- Last piece of a 5 kg robot arm: joins the last joint to any tool. Datum: the joint flange's face, z = 0, z toward the tool.
- Joint flange: 69.9 mm across, 5 mm thick, with eight 3.4 mm slots on a 61 mm circle from 22.5°. It is held by M3 hexagon screws that stay in this part. A radial M2.5 locating screw enters its rim at 0°.
- A rubber seal presses on a ring face round this flange, at 72.6 to 73.4 mm across, z = −3.5.
- Tool side, at z = 35: ISO 9409-1-50-4-M6 (63 h8 spigot, 31.5 H7 recess, four M6 on a 50 mm circle, 6 H7 dowel hole).
- Houses a 48 mm circuit board that needs cooling, and a loop of four wires above it.
- A radial M8 socket with an M10 × 0.75 thread, on the dowel's side.
- 36 N m peak from the wrist; damp air, frequent tool changes.
- 600 a year.

Nearly every surface here is a fit, a thread or a seal face. A casting would be machined all over anyway, so at 600 a year I turn it from 6061 bar and mill the rest.

Outside it is 74 mm. Inside, a 50 mm room leaves a 12 mm wall, which takes both the M3 threads and the M10 thread of the socket. The socket sits on a flat spot-faced 1 mm into the wall.

The board's rim is screwed to a ledge 22 mm deep, so its heat goes into the metal. The well under the board stops at 25 mm, which leaves a 4 mm floor over the tool recess.

Anodising protects it from damp and wear, but it grows. So the recess is cut 31.52 mm, the dowel hole 6.02 mm and the spigot 62.97 mm, to finish inside their ISO limits. The lip's outer edge has a chamfer of only 0.2 mm, which keeps a flat face out to 73.6 mm for the seal.

The part in build123d (millimetres):

```python
"""Tool end."""

import math
from functools import cache
from build123d import *

TOOL_OFFSET = 94  # J5 to the tool flange
PITCH = {2: 0.4, 2.5: 0.45, 3: 0.5, 4: 0.7, 5: 0.8, 6: 1, 8: 1.25}  # ISO 261 coarse
TAP_DRILL = {2: 1.6, 2.5: 2.05, 3: 2.5, 4: 3.3, 5: 4.2, 6: 5, 8: 6.8}
DRILL_POINT = 140
LEAD_IN = 0.4  # chamfer on pilots, bores and shaft ends
CLOSE_PLAY = 0.02  # play on the diameter, on the output flange's pilot and in a bonded bearing seat: H6/h5, fine-turned to a gauge
TRUE_PLAY = 0.005  # the same, on the pilots and seats that centre the rigid wave generator: ground or fine-turned, paired by gauge, and fitted with the housing warm
COAT_ROOM = 0.02  # an H7 bore that is anodised is cut this much over its size, and the coat takes half of that back
REAM_FIT = 0.02  # a dowel's hole is this much under its size to press, and over to slip
BOARD_THICK = 1.6
READER_WIDE = 9
READER_GAP = 0.5
ENCODER_WIDE = 4  # magnetic rim


class Module:
    """A joint module. Z is its axis and points to the output; the side port's axis is X. Each size is given as (large, small)."""

    def __init__(J, name, column):
        pick = lambda *both: both[column]
        J.name, J.large = name, column == 0

        # housing
        J.od = pick(120, 76)  # barrel
        J.nose = pick(118, 74)  # ahead of the crease, and the port's neck
        J.front = pick(60, 45.5)  # end of the barrel at the output
        J.spigot_d, J.top = pick(114, 71.6), J.front + pick(1.5, 2.5)  # the step that the sliding ring runs on
        J.crease_top, J.crease_side, J.neck_blend = pick(56, 43), pick(27, 25), pick(4, 3)
        J.rim_z, J.rim_slant = pick(-49, -30), pick(17, 15)  # the rear rim is longest on the port's side
        J.rim_bore = pick(114, 70.4)
        J.sleeve_d = pick(92, 56)  # carries the stator
        J.sleeve_floor = pick(16, 15.5)
        J.rib_angles, J.rib_wide = pick((65, 115, 245, 295), (40, 140, 220, 320)), pick(9, 7)
        J.pockets, J.pocket_d, J.pocket_hub, J.pocket_rib, J.way_d = pick(8, 6), pick(85, 51), pick(26, 17), pick(4, 3), pick(18, 11)  # ribbed face of the port
        J.way_floor = pick(50, 31)  # the cable way opens into the room round the sleeve

        # twist-lock coupling between a port and an output flange
        J.port, J.lip = pick(66.5, 43.5), pick(5, 3.5)  # mating face of the port, and the lip that stands round it
        J.face, J.flange_d, J.flange_thick = pick(74, 59), pick(113, 70), pick(7.5, 5)
        J.coupling_pcd, J.coupling_n, J.coupling_m, J.coupling_long = pick(100, 61), pick(12, 8), pick(5, 3), pick(16, 12)
        J.captive_d, J.captive_thick = pick(9, 6), pick(1, 0.5)  # ISO 10673 S washer under each head
        J.coupling_angles = [360 / J.coupling_n * (k + 0.5) for k in range(J.coupling_n)]
        J.coupling_grip = J.coupling_long - J.flange_thick - J.captive_thick
        J.keyhole, J.twist = pick(9.6, 6.8), pick(10, 13)
        J.locator_m, J.locator_long = pick(4, 2.5), pick(4, 3)
        J.locator_z, J.notch_r, J.notch_wide, J.notch_deep = J.locator_m / 2 + 0.1, pick(56, 34.3), J.locator_m + 0.1, J.locator_m + 0.4  # the notch that the locating screw enters
        J.seam = J.face - J.lip - J.front  # the gap that the sliding ring and the band close
        J.ring_od, J.band_stretch, J.band_od = pick(115.9, 73.4), pick(1.2, 0.7), pick(118.4, 74.7)  # the ring under the band

        # strain wave gear, hat type, with its crossed roller bearing: sizes 25 and 14
        J.gear_size, J.ratio = pick(25, 14), 100
        J.gear_d, J.seat, J.brim, J.brim_bore = pick(110, 70), pick(30, 26.5), pick(3.3, 2.5), pick(88, 52)
        J.outer_top, J.race_d = pick(52, 40.5), pick(89, 53.5)
        J.spline_back, J.spline_face, J.spline_d, J.spline_bore = pick(54, 43), pick(64, 50), pick(85, 50), pick(64, 36)
        J.gear_m, J.gear_n, J.gear_pcd, J.gear_long = pick(4, 3), pick(12, 8), pick(102, 64), pick(30, 20)
        J.out_pcd, J.out_long, J.out_seat = pick(77, 44), pick(25, 16), J.face - 4.2
        J.cam_front, J.cam_wide, J.cam_long = J.spline_face - 1.5, pick(10, 6), pick(14, 10)
        J.brim_oring, J.spline_oring, J.flex_wall = pick((92, 1), (55, 1)), pick((66, 1), (37, 0.7)), pick(0.6, 0.5)  # the O-rings: bore and cord
        J.skirt_d, J.skirt_long = J.spline_d + 2.4, 2.5  # the output flange is centred on the circular spline's ground outside
        J.rated, J.peak, J.speed = pick(87, 10), pick(204, 36), pick(150, 180)  # N m and degrees a second at the output; the gear bears 140 (14) as a mean and 369 (70) for a moment

        # rotor shaft, its bearings and seal
        J.shaft_bore, J.shaft_end = pick(22, 12.5), pick(30, 17)
        J.key, J.key_long, J.key_sunk = pick(4, 2), pick(10, 8), pick(2.5, 1.2)  # DIN 6885 A
        J.clip_thick, J.clip_groove, J.clip_lug, J.clip_back, J.clip_gap, J.clip_hole = pick(1.5, 1), pick(28.6, 16.2), pick(5, 3.8), pick(3.5, 2.3), pick(4.2, 3.3), pick(2, 1.7)  # DIN 471
        J.bearing_bore, J.bearing_od, J.bearing_wide = pick(40, 20), pick(52, 32), 7  # 6808, 6804
        J.front_seat, J.rear_seat, J.journal = J.bearing_od + TRUE_PLAY, J.bearing_od + CLOSE_PLAY, J.bearing_bore + 0.015  # H5, H7 for the bond, and m5, which the bearings' C3 clearance allows for
        J.seal_track = J.shaft_end - TRUE_PLAY  # h4: it is the wave generator's seat too
        J.bearing_land, J.bearing_lip = pick(43.5, 23.5), pick(46, 28)  # shoulders on the inner and the outer ring
        J.washer_od, J.washer_id, J.washer_thick, J.washer_high = pick(51.6, 31.6), pick(46.4, 26.4), pick(0.6, 0.4), pick(2.4, 1.6)
        J.washer_z, J.land_long = J.seat - pick(4, 3), pick(1.2, 0.6)
        J.front_bearing = J.washer_z - J.washer_high  # its face toward the gear
        J.seal_od, J.seal_wide = pick(37, 23), pick(4, 3)
        J.seal_z = J.spline_face + pick(1.5, 1)
        J.shaft_front = J.seal_z + J.seal_wide + 0.5
        J.wall_seal_od, J.wall_bore, J.wall_seal_z = pick(47, 26), pick(45, 24), J.washer_z + pick(0.8, 0.7)  # a second lip seal, between the gear and the motor
        J.wall_track, J.wall_track_end = J.bearing_bore - 0.04, J.wall_seal_z + J.seal_wide + 1

        # frameless motor
        J.stator_od, J.stator_bore, J.stack, J.coil_high, J.stator_rim = pick(85, 50), pick(63, 35), pick(23, 14), pick(5.5, 4), pick(2.2, 1.6)
        J.magnet_bore, J.air_gap, J.magnet_over, J.slots, J.poles = pick(51, 26), 0.6, 2, 18, 20
        J.stack_front, J.wall_back, J.coil_room = 11.5, pick(18, 16.5), pick(82, 48)
        J.stator_seat = J.stator_od + 0.05
        J.phase_wire, J.bus_wire = pick(2, 1.4), pick(2.6, 1.8)  # the tool board's Micro-Fit contacts take up to 1.85

        # rear bearing plate
        J.plate_seat, J.plate_front, J.plate_back, J.plate_d = pick(-21, -9.5), pick(-18.5, -7.5), pick(-30, -16), pick(107, 66)
        J.plate_room = pick(111.6, 69)
        J.plate_m, J.plate_r, J.plate_long = pick(4, 3), pick(49, 29.5), pick(16, 12)
        J.harness_notch, J.lead_notch, J.lead_angle = pick(16, 12), pick(10, 8), 90
        J.coil_r = (J.stator_od / 2 - J.stator_rim + J.stator_bore / 2 + 1.3) / 2  # the phase leads leave here

        # pin brake
        J.sheet = pick(3.04, 2.28)  # brake and encoder plates
        J.star_seat, J.star_thick = pick(-31, -16.7), pick(1.9, 1.52)  # the shaft's shoulder; a light star keeps the blow on the pin small
        J.star_tip, J.star_root, J.star_points, J.star_wide = pick(67.2, 43.2), pick(50, 32), 6, pick(10, 6)
        J.lining_od, J.lining_thick, J.thrust_thick, J.clutch_bore = pick(44, 26), pick(1, 0.5), pick(1.21, 0.76), J.shaft_end + 0.2
        J.flat = J.shaft_end / 2 - pick(1, 0.7)  # drives the thrust washer
        J.star_back = J.star_seat - J.lining_thick - J.star_thick
        J.thrust_back = J.star_back - J.lining_thick - J.thrust_thick
        J.spring_od, J.spring_bore, J.spring_thick, J.spring_free = pick(46.5, 27.7), pick(30.5, 17.3), pick(0.6, 0.4), pick(1.5, 1)  # disc springs of the ball bearing series
        # Nested springs add their forces. On two linings with a friction of 0.18 the star slips at 197 (29) N m of output:
        # over the 110 (10) that the loaded arm weighs, and under the gear's peak.
        J.springs, J.spring_fitted, J.spring_newtons = pick(2, 1), pick(0.85, 0.6), pick(150, 80)
        J.rear_clip = J.thrust_back - J.spring_fitted - (J.springs - 1) * J.spring_thick  # its face toward the star
        J.brake_angle, J.brake_r = pick(180, 152), pick(36, 23.5)
        J.solenoid_d, J.solenoid_long, J.solenoid_m, J.solenoid_pitch = pick(20, 13), pick(17, 13.5), pick(12, 8), pick(1, 0.75)
        J.pin_d, J.pin_collar, J.pin_collar_long, J.stroke = pick(5, 3), pick(10, 7), pick(3, 2.4), pick(3.2, 2.5)
        J.stem_d, J.stem_guided = pick(4, 3), pick(3, 2)  # the pin's stem passes outside the star and stays in the bearing plate
        J.guide_d, J.guide_deep = J.stem_d + 0.1, J.stem_guided + J.stroke + 0.5

        # pillars and what they carry
        J.pillar_m, J.pillar_r = pick(4, 3), pick(48, 29)
        J.pillar_angles = pick((45, 135, 225, 315), (60, 180, 300))
        J.pillar_long = pick((8, 8, 10, 15), (6, 6, 10, 8))
        J.pillar_z = [J.plate_back]  # the foot of each tier, and the top of the last
        for long, carried in zip(J.pillar_long, (J.sheet, J.sheet, BOARD_THICK, 0)):
            J.pillar_z.append(J.pillar_z[-1] - long - carried)
        J.brake_plate, J.encoder_plate, J.board_top, J.pillar_top = J.pillar_z[1:]  # rear faces
        J.brake_plate_bore = pick(48, 25)
        J.dowel_d, J.dowel_long, J.dowel_angles = pick(4, 3), pick(30, 22), (22, 202)  # locate both plates on the bearing plate, and take the brake's blows
        J.dowel_holes = (J.dowel_d + 0.2, J.dowel_d + REAM_FIT)  # the far dowel only clocks a plate; the one beside the brake places it
        J.puller_m = pick(3, 2.5)  # two threads in each encoder ring
        J.reader_angle, J.encoder_d = pick(270, 240), pick(46, 30)
        J.reader_r = J.encoder_d / 2 + READER_GAP + READER_WIDE / 2
        J.motor_ring, J.motor_ring_bore = J.brake_plate - 0.5, J.shaft_end - 1
        J.bush_d, J.bush_collar, J.bush_flange = pick(23, 14), pick(26, 16.5), 1
        J.output_ring = J.encoder_plate - J.bush_flange - 0.4
        J.board_d, J.board_bore = pick(107, 66), pick(16, 11)

        # sockets on the drive board: angle, radius of the mouth (negative if it faces the bore), sideways, pitch, height of the wires
        J.run_r, terminal, high = pick(50.8, 31), pick(5.08, 3.5), pick(4.2, 3.5)
        J.bore_angle = pick(200, 190)
        J.sockets = {
            "port power": (0, pick(39, 23), pick(-4.5, -3.6), terminal, high),
            "port CAN": (0, pick(42, 23.5), pick(5.4, 4.2), 1.25, 2.2),
            "bore power": (J.bore_angle, pick(-19, -9.5), 0, terminal, high),
            "bore CAN": (J.bore_angle + 180, pick(-14, -8.5), 0, 1.25, 2.2),
            "motor": (J.lead_angle, pick(40, 23), 0, terminal, high),
            "Hall sensors": (pick(112, 114), pick(45, 26.5), 0, 1, 6.3),  # upright
            "brake": (J.brake_angle, pick(45, 26), 0, 1, 2),
            "motor encoder": (J.reader_angle, pick(43, 23.5), pick(-6.2, -5), 1, 2),
            "output encoder": (J.reader_angle, pick(43, 23.5), pick(6.2, 5), 1, 2),
        }

        # cable tube
        J.tube_stock, J.tube_bore, J.tube_run, J.tube_end = pick(19.05, 11.112), pick(15, 8), pick(18.8, 10.9), pick(18, 10)
        J.bush_bore = J.tube_run + 0.2  # the bore closes when the bush is pressed in, and again as the joint warms
        J.motor_ring_seat, J.output_ring_seat = J.motor_ring_bore + pick(0.03, 0.025), J.tube_end + pick(0.04, 0.03)  # the encoder rings, whose bores are H6, are pressed on
        J.plug_wall = pick(2, 0.8)
        J.waves, J.wave_high = pick(4, 6), pick(3, 1.5)  # the wires snake through the tube with 2.7 (2.2) of slack, of which a twist of 175 degrees takes 0.1
        J.liner_wall, J.liner_long = pick(0.5, 0.4), J.face - J.output_ring + ENCODER_WIDE
        J.hub_d, J.hub_thick, J.hub_boss, J.hub_long, J.hub_pcd, J.hub_m, J.hub_screw = pick(56, 36), pick(2.5, 2), pick(21, 12), pick(9, 7), pick(46, 29), pick(3, 2.5), 6

        # cap
        J.cap_z, J.cap_d, J.cap_round, J.cap_draft = pick(-85, -57), pick(113, 71), pick(3.5, 3), 1.5
        J.cap_wall, J.cap_floor = pick(2.3, 2), pick(2.8, 2)
        J.skirt_play = 0.4  # a side, over the barrel as cast
        J.bead_d, J.bead_back, J.bead_draft, J.skirt = J.od + 3.2, 4, 0.6, 1
        J.well_d, J.well_floor, J.cap_screw, J.cap_screw_flange = pick(9.6, 7.4), pick(2.3, 2), pick(8, 6), pick(9.2, 6.9)


SMALL = Module("Small", 1)
DOWEL_D = 6
TOOL_LONG = TOOL_OFFSET - SMALL.face
TOOL_SEAM_Z, TOOL_SEAM_WIDE, TOOL_SEAM_DEEP = 2.5, 0.5, 0.3
ISO_SPIGOT, ISO_SPIGOT_LONG, ISO_RECESS, ISO_PCD, ISO_M, ISO_DEEP = 63, 6, 31.5, 50, 6, 6  # under the gripper
ISO_DOWEL_HOLE, ISO_RECESS_CUT = DOWEL_D + COAT_ROOM, ISO_RECESS + COAT_ROOM  # 6 H7 and 31.5 H7 once anodised
TOOL_LIP_EDGE = 0.2  # leaves the band a face up to 73.6
TOOL_ROOM, TOOL_LEDGE, TOOL_WELL, TOOL_FLOOR = 50, 22, 34, 25
TOOL_BOARD_PCD = 41
TOOL_BOARD_M = 2.5
TOOL_BOARD_SCREW = 6
TOOL_BOARD_ANGLES = (0, 120, 240)
SOCKET_Z = 11
SOCKET_SEAT = 36
SOCKET_SPOT = 14
SOCKET_M = 10
UP, DOWN = (Align.CENTER, Align.CENTER, Align.MIN), (Align.CENTER, Align.CENTER, Align.MAX)
sin, cos, tan = (lambda a, f=f: f(math.radians(a)) for f in (math.sin, math.cos, math.tan))


def round_about(r, angles, z=0):
    """Places on a circle, each turned to look outward."""
    return [Rot(0, 0, a) * Pos(r, 0, z) for a in angles]


def evenly(count, first=0):
    return [first + 360 / count * k for k in range(count)]


def half_section(*corners):
    """The outline of a round piece through (diameter, z); a third number chamfers that corner."""
    points = [Vector(c[0] / 2, c[1]) for c in corners]
    outline = []
    for k, corner in enumerate(corners):
        here, beside = points[k], (points[k - 1], points[(k + 1) % len(points)])
        outline += [here + (p - here).normalized() * corner[2] for p in beside] if len(corner) > 2 else [here]
    with BuildSketch(Plane.XZ) as section:
        with BuildLine():
            Polyline(*outline, close=True)
        make_face()
    return section.sketch


def tap_depths(m, screw):
    """Thread and drill depth for a screw that reaches so far in."""
    thread = round(screw + 1.5 * PITCH[m] + 0.05, 1)
    return thread, round(thread + 1.5 * PITCH[m] + 0.1, 1)


def point(d):
    return d / 2 / tan(DRILL_POINT / 2)


@cache
def tapped_hole(m, screw):
    """A blind tapped hole with its mouth on z = 0."""
    thread, drill = tap_depths(m, screw)
    core = TAP_DRILL[m]
    with BuildPart() as hole:
        revolve(half_section((0, 0), (m, 0), (m, -thread), (core, -thread), (core, -drill), (0, -drill - point(core))), Axis.Z)
    return hole.part


@cache
def port_cuts(J):
    """What is machined into a port: the recess for the flange, the screw ring and the locating screw's thread. The mating face is z = 0."""
    with BuildPart() as cuts:
        revolve(half_section((0, 0), (J.flange_d, 0), (J.flange_d, J.lip - LEAD_IN), (J.flange_d + 2 * LEAD_IN, J.lip), (J.nose + 1, J.lip), (J.nose + 1, J.lip + 3), (0, J.lip + 3)), Axis.Z)
        with Locations(*round_about(J.coupling_pcd / 2, J.coupling_angles)):
            add(tapped_hole(J.coupling_m, J.coupling_grip))
        with Locations(Location((J.flange_d / 2 - 1, 0, J.locator_z), (0, 90, 0))):
            Cylinder(J.locator_m / 2, 6, align=UP)
    return cuts.part


SOCKET_PLANE = Plane(origin=(-SOCKET_SEAT, 0, -SOCKET_Z), x_dir=(0, 0, 1), z_dir=(-1, 0, 0))
ISO_DOWEL = (-ISO_PCD / 2, 0)  # on the socket's side


@cache
def make_tool_end():
    """Its port's mating face is z = 0, and the ISO 9409-1-50-4-M6 flange looks down, so z has the opposite sign to the brief's."""
    J, shoulder = SMALL, ISO_SPIGOT_LONG - TOOL_LONG
    spigot = ISO_SPIGOT - 1.5 * COAT_ROOM  # the middle of h8 once anodised
    with BuildPart() as tool:
        revolve(half_section((TOOL_ROOM, 0, LEAD_IN), (J.flange_d, 0), (J.flange_d, J.lip, LEAD_IN), (J.nose, J.lip, TOOL_LIP_EDGE), (J.nose, shoulder, 1), (spigot, shoulder), (spigot, -TOOL_LONG, 0.5), (ISO_RECESS_CUT, -TOOL_LONG, 0.5),
                             (ISO_RECESS_CUT, ISO_DEEP - TOOL_LONG), (0, ISO_DEEP - TOOL_LONG), (0, -TOOL_FLOOR), (TOOL_WELL, -TOOL_FLOOR), (TOOL_WELL, -TOOL_LEDGE), (TOOL_ROOM, -TOOL_LEDGE)), Axis.Z)
        add(port_cuts(J), mode=Mode.SUBTRACT)
        floor, edge = J.nose - 2 * TOOL_SEAM_DEEP, -TOOL_SEAM_Z - TOOL_SEAM_WIDE
        revolve(half_section((floor, -TOOL_SEAM_Z), (J.od, -TOOL_SEAM_Z), (J.od, edge), (floor, edge)), Axis.Z, mode=Mode.SUBTRACT)  # the fine seam behind the socket
        with Locations(*round_about(TOOL_BOARD_PCD / 2, TOOL_BOARD_ANGLES, -TOOL_LEDGE)):
            add(tapped_hole(TOOL_BOARD_M, TOOL_BOARD_SCREW - BOARD_THICK), mode=Mode.SUBTRACT)
        with Locations(*[p * Rot(180, 0, 0) for p in round_about(ISO_PCD / 2, evenly(4, 45), -TOOL_LONG)]):
            add(tapped_hole(ISO_M, ISO_DEEP), mode=Mode.SUBTRACT)
        with Locations((*ISO_DOWEL, -TOOL_LONG)):
            Cylinder(ISO_DOWEL_HOLE / 2, ISO_DEEP, align=UP, mode=Mode.SUBTRACT)
            Cylinder(DOWEL_D / 2 - 0.1, ISO_DEEP + 0.8, align=UP, mode=Mode.SUBTRACT)
        with Locations(SOCKET_PLANE):
            Cylinder(SOCKET_SPOT / 2, 5, align=UP, mode=Mode.SUBTRACT)
            Cylinder(SOCKET_M / 2, SOCKET_SEAT - 15, align=DOWN, mode=Mode.SUBTRACT)
    return tool.part


result = make_tool_end()
```
